A robot gripper is screwed between two ears, and the screw heads there would collect beer. Each ear needs a lid.

The ear's outer face is flat and rounded to 38 mm diameter; take its centre as datum. On one line through the centre lie two M4 socket heads, 8 mm either side and 0.2 mm below the face, and two M2 threads, 15.5 mm either side, 7 mm deep. One ear also has the open holes of two 4 mm dowels, whose far edges reach 16 mm from the centre. All of these must be covered.

The lid carries no load. It is wiped with a cloth every day, so nothing should catch, and it comes off whenever the gripper is unscrewed from the ears. The same part serves both ears. We need 800 a year.

All the hardware lies below the ear's face, so a flat disc closes it without any pocket. I turn and part it from 6061-T6 bar, 38 mm across to match the ear's edge, then drill it. It is tumbled and anodised against beer.

The M2 × 6 screws set the thickness. A head is 2 mm high, and 1 mm of metal has to stay under it, so the disc is 3 mm thick and the heads end flush. That leaves 5 mm of screw in the ear.

The counterbores are 4.2 mm wide at 15.5 mm from the centre, so they reach 17.6 mm. The outer edge has a 0.8 mm chamfer for the cloth, which starts at 18.2 mm and leaves 0.6 mm of rim beside the heads. With both screws on one diameter, the disc fits either ear and either way round.

The model, in OpenSCAD:

```openscad
// Tilt cover.

$fn = 96;

CLEAR = 2.4;
EAR_R = 19;
DISC_T = 3;
DISC_CHAMFER = 0.8;
DISC_SCREW_Z = 15.5;
SEAT_Z = 1;
HEAD_D = 4.2;
eps = 0.01;

// A clearance hole under each screw seat, and room for the head over it.
module counterbore(d, depth, head_d, head_room) {
    translate([0, 0, -depth - eps])
        cylinder(d = d, h = depth + 2 * eps);
    cylinder(d = head_d, h = head_room);
}

module tilt_cover_section() {
    polygon([
        [0, 0],
        [EAR_R, 0],
        [EAR_R, DISC_T - DISC_CHAMFER],
        [EAR_R - DISC_CHAMFER, DISC_T],
        [0, DISC_T]
    ]);
}

module tilt_cover() {
    difference() {
        rotate_extrude()
            tilt_cover_section();
        for (side = [1, -1])
            translate([0, side * DISC_SCREW_Z, SEAT_Z])
                counterbore(CLEAR, SEAT_Z, HEAD_D, DISC_T);
    }
}

tilt_cover();
```
